Round the camera dome of a mine robot runs a window for infrared lamps. It also links the dome's base to the clear bubble below. Heights count down from the base's underside, on the dome's axis.

- Above: the base is 151 mm across, with a centring ring 142 mm across and 2 mm deep. A foam seal takes the first 1 mm.
- Below: the bubble's seal, 120 mm across, presses up against a flat face at 20 mm.
- Three M3 screws on a 110 mm circle, at −20, 100 and 220 degrees, clamp the stack.
- A light-tight cup, 116.4 mm across, stands inside on the floor.
- A camera ball of 77 mm turns in the opening.
- The lamps shine outward, 40 degrees below level, at 850 nm. At least 75 % must pass, but the part should look black.
- Splash water and dust outside.
- 120 a year.

The lamps' light has to pass clean surfaces, so I avoid cutting them. The band is vacuum-formed from infrared-pass polycarbonate sheet over a polished tool. The sheet is dyed, without carbon, and passes 85 % at 850 nm. Only the rim, the opening and three holes are routed afterwards.

It is a shallow dish with a 2.5 mm wall. The side runs from 150 mm down to 122 mm over 19 mm of height, in a slight crown. That slope frees it from the tool. It also leans the wall by about 36 degrees, so lamps aimed 40 degrees down shine almost square through it.

The flat floor carries the cup inside and takes the bubble's seal outside. A corner radius of 5.5 mm joins floor and side. The opening is 88 mm, which leaves 5.5 mm round the camera ball and still gives the bubble's seal its land. The rim stops 1 mm below the base for the foam, and slips over the centring ring. The screws pass 3.4 mm holes.

The model, in FreeCAD:

```python
"""Infrared band. A shell of infrared-pass polycarbonate sheet: dyed black, with no carbon, it passes 85% at 850 nm, and both faces keep the sheet's gloss.
z = 0 is the top of the dome's base, 14 mm above its underside; z points up."""

import math
import FreeCAD as App
import Part
from FreeCAD import Vector

CLEAR = {2: 2.4, 3: 3.4, 4: 4.5, 5: 5.5, 6: 6.6, 10: 11}  # ISO 273 clearance holes
DOME_D = 151
BASE_H = 14
BAND_LOW, BAND_LOW_D, BAND_CROWN = -34, 122, 90
RING_SCREW_CIRCLE = 110
RING_SCREW_ANGLES = (-20, 100, 220)
SEAL_SQUEEZED = 1
BAND_WALL, BAND_CORNER, BAND_BORE, BAND_TOP = 2.5, 5.5, 88, -BASE_H - SEAL_SQUEEZED


def polar(diameter, angle):
    return diameter / 2 * math.cos(math.radians(angle)), diameter / 2 * math.sin(math.radians(angle))


RING_SCREWS = [polar(RING_SCREW_CIRCLE, a) for a in RING_SCREW_ANGLES]


def band_body(inset=0):
    """The band's outside, as a solid, set in by inset."""
    low = Vector(BAND_LOW_D / 2, 0, BAND_LOW)
    high = Vector(DOME_D / 2, 0, -BASE_H)
    chord = high - low
    rise = math.sqrt(BAND_CROWN**2 - (chord.Length / 2) ** 2)
    crown_centre = (low + high) * 0.5 + Vector(-chord.z, 0, chord.x) * (rise / chord.Length)

    # the corner's arc touches the underside and the crown
    corner_z = BAND_LOW + BAND_CORNER
    reach = math.sqrt((BAND_CROWN - BAND_CORNER) ** 2 - (corner_z - crown_centre.z) ** 2)
    corner_centre = Vector(crown_centre.x + reach, 0, corner_z)

    crown = BAND_CROWN - inset
    corner = BAND_CORNER - inset
    a_down = -math.pi / 2
    a_touch = math.atan2(corner_z - crown_centre.z, reach)
    a_top = math.asin((BAND_TOP - crown_centre.z) / crown)

    def on_arc(centre, radius, angle):
        return centre + Vector(radius * math.cos(angle), 0, radius * math.sin(angle))

    axis_low = Vector(0, 0, BAND_LOW + inset)
    axis_top = Vector(0, 0, BAND_TOP)
    start = Vector(corner_centre.x, 0, BAND_LOW + inset)
    touch = on_arc(crown_centre, crown, a_touch)
    top = on_arc(crown_centre, crown, a_top)

    section = Part.Wire([
        Part.makeLine(axis_low, start),
        Part.Arc(start, on_arc(corner_centre, corner, (a_down + a_touch) / 2), touch).toShape(),
        Part.Arc(touch, on_arc(crown_centre, crown, (a_touch + a_top) / 2), top).toShape(),
        Part.makeLine(top, axis_top),
        Part.makeLine(axis_top, axis_low),
    ])
    return Part.Face(section).revolve(Vector(0, 0, 0), Vector(0, 0, 1), 360)


band = band_body().cut(band_body(BAND_WALL))
hole_h = BAND_TOP - BAND_LOW + 2
band = band.cut(Part.makeCylinder(BAND_BORE / 2, hole_h, Vector(0, 0, BAND_LOW - 1)))
for x, y in RING_SCREWS:
    band = band.cut(Part.makeCylinder(CLEAR[3] / 2, hole_h, Vector(x, y, BAND_LOW - 1)))

result = band
Part.show(result)
```
